This part carries a motor pod at the end of a drone's folding arm. Take x = 0 at the stop inside the hinge socket and measure outward.

- Hinge socket: 30.15 mm bore, gripping from x = 0 to 45. An M3 screw enters from below at x = 5.5.
- Pod socket: 30.15 mm bore from x = 303 to its stop at 367. It has 4.1 mm holes above and below at x = 312 and 357.
- Rotor axis: x = 383. The two rotors lift with up to 360 N there.

Bending between the hinge socket and the rotor axis may raise the pod by 4.5 mm at most. A cable harness lies inside in a loose spiral and needs 25 mm clear up to x = 303. In the pod socket it runs straight and is 16 mm across. The arm is used outdoors, in rain. Make 400 a year.

Stiffness and the harness pull the wall in opposite directions. The sockets fix the outside at 30 mm, and 25 mm clear inside allows at most 2.5 mm of wall.

With a 2 mm wall the bore is 26 mm and the second moment 17,300 mm⁴. Over the free 338 mm, 360 N lifts the pod by 360 x 338³ / (3 x 71,700 x 17,300) = 3.7 mm. A 1.5 mm wall would give 4.7 mm, which is too much. Stress at the socket's mouth is 360 x 338 / 1,155 = 105 MPa, low for 7075-T6.

The tube is sawn to 367 mm, so it reaches both stops. One jig drills the 4.1 mm rivet holes through both walls at 312 and 357 mm, and a 3.1 mm hole through the lower wall alone at 5.5 mm. Drilling them together keeps hinge and pod square to each other. The blind rivets' tails stand 4 mm into the bore and leave 18 mm between them, enough for the straight harness. Anodising protects the tube from rain.

The part in CadQuery (millimetres):

```python
"""Outer tube."""

import cadquery as cq

ROTOR_R = 750
FOLD_R = 352
TUBE_D, TUBE_WALL = 30, 2
LOCATING_HOLE = 3.1
HINGE_SEAT = 15
TUBE_SCREW_X = 20.5  # a screw from below clocks the tube in the hinge socket
POD_SEAT = -16
RIVET_X, RIVET_HOLE = (-71, -26), 4.1

OUTER_TUBE_L = ROTOR_R + POD_SEAT - FOLD_R - HINGE_SEAT
OUTER_TUBE_HOLE = TUBE_SCREW_X - HINGE_SEAT
OUTER_TUBE_HOLES = [OUTER_TUBE_L - POD_SEAT + x for x in RIVET_X]

arm = (
    cq.Workplane("YZ")
    .circle(TUBE_D / 2)
    .circle(TUBE_D / 2 - TUBE_WALL)
    .extrude(OUTER_TUBE_L)
)
rivet_holes = (
    cq.Workplane("XY")
    .pushPoints([(x, 0) for x in OUTER_TUBE_HOLES])
    .circle(RIVET_HOLE / 2)
    .extrude(TUBE_D, both=True)
)
locating_hole = (
    cq.Workplane("XY")
    .center(OUTER_TUBE_HOLE, 0)
    .circle(LOCATING_HOLE / 2)
    .extrude(-TUBE_D)
)

result = arm.cut(rivet_holes).cut(locating_hole)
```
